Needed: an upright web that runs across the welded body of a 120 t cart, beside a wheel bay. 48 a year.

Use x from the centre line and z from the floor, in mm. The web stands between side plates at x = ±1,835, a floor at z = 112 and the deck's underside at 595. Four lengthwise webs, nominally 20 thick and up to 1.3 over, cross it at x = ±440 and ±610. They are slotted from the top down to z = 353.5.

Cable bundles pass at x = 0 and ±525, at z = 220 and 380, in bought bushes for 120 mm holes. Hoses and motor cables pass right under the deck at x = ±525 and ±740, in bought grommets 140 wide and 45 high.

Wheel units push up with 125 kN at x = ±1,230. The deck presses down evenly along the whole length.

The web has to cross four others, let ten groups of lines through and still carry 250 kN.

I choose 20 mm S355, laser cut to 3,670 × 483 mm, because every slot and hole then comes from one cut. Four slots rise from the lower edge to mid-height and meet the slots of the lengthwise webs. They are 23 mm wide: 3 mm of play lets thick plate slide in, and the welds close it.

Six 120 mm holes and four 140 × 45 mm notches take the bushes and grommets. The notches have 15 mm corner radii.

The weakest section lies at x = ±525. The slots on both sides cut the lower half off from the bending, and between the upper hole and the notch only 110 mm of height remains. The moment is 125 × 0.705 − 68.1 × 1.31² / 2 = 30 kN m. Over 20 × 110² / 6 that gives about 740 MPa, over twice the 345 MPa at which S355 of this thickness yields, so the web can't carry the load alone.

The deck, 25 mm thick, and the floor, 12 mm thick, must be welded to its edges and take the moment as flanges. Their middles lie 501.5 mm apart, so each bears 30 / 0.5015 = 60 kN, which is 50 MPa in a strip of floor 100 mm wide. The 110 mm over the hole then pass on the shear, 125 − 68.1 × 1.31 = 36 kN. Over half the notch's width that bends them with 36 × 0.07 = 2.5 kN m, or about 62 MPa.

The model, in CadQuery:

```python
"""Cross web, drawn lying flat: y is the brief's z, the height from the floor, and the thickness runs along z."""

import cadquery as cq

WIDTH = 3700
SKIRT_Z, DECK_Z = 100, 620
DECK_T = 25
SKIN_T = 15
WEB_T = 20
FLOOR_T = 12
HALF_W = WIDTH / 2
INNER_W = HALF_W - SKIN_T
WEB_TOP, WEB_FOOT = DECK_Z - DECK_T, SKIRT_Z + FLOOR_T
UNIT_X = 1230
BAY = 610  # from a unit's axis to the webs round it
BEAM_IN, BEAM_OUT = 440, UNIT_X - BAY - WEB_T / 2  # the webs of a box beam
DUCT_X = (BEAM_IN + BEAM_OUT) / 2
LAP_PLAY = 3  # in the half-lap slots of the webs, for plate up to 1.3 over size (EN 10029); the welds close it
POWER_Z = 220
SIGNAL_Z = 380
DUCT_HOLE = 120
TOP_NOTCH = (140, 45)
BAY_RUN_X = 740


def both_sides(points):
    return [(s * x, y) for s in (1, -1) for x, y in points]


WEB_H, WEB_MID = WEB_TOP - WEB_FOOT, (WEB_TOP + WEB_FOOT) / 2
CROSS_DUCTS = [(x, z) for x in (-DUCT_X, 0, DUCT_X) for z in (POWER_Z, SIGNAL_Z)]


def cross_web_cuts():
    """Half-laps for the long webs, and the ways for power, signal and oil lines."""
    laps = (
        cq.Workplane("XY")
        .pushPoints(both_sides([(BEAM_IN, WEB_FOOT), (BEAM_OUT, WEB_FOOT)]))
        .rect(WEB_T + LAP_PLAY, WEB_H)
        .extrude(WEB_T)
    )
    ducts = cq.Workplane("XY").pushPoints(CROSS_DUCTS).circle(DUCT_HOLE / 2).extrude(WEB_T)
    notches = (
        cq.Workplane("XY")
        .pushPoints(both_sides([(DUCT_X, WEB_TOP), (BAY_RUN_X, WEB_TOP)]))
        .rect(TOP_NOTCH[0], 2 * TOP_NOTCH[1])
        .extrude(WEB_T)
        .edges("|Z")
        .fillet(15)
    )
    return laps.union(ducts).union(notches)


web = (
    cq.Workplane("XY")
    .center(0, WEB_MID)
    .rect(2 * INNER_W, WEB_H)
    .extrude(WEB_T)
    .cut(cross_web_cuts())
)

result = web
```
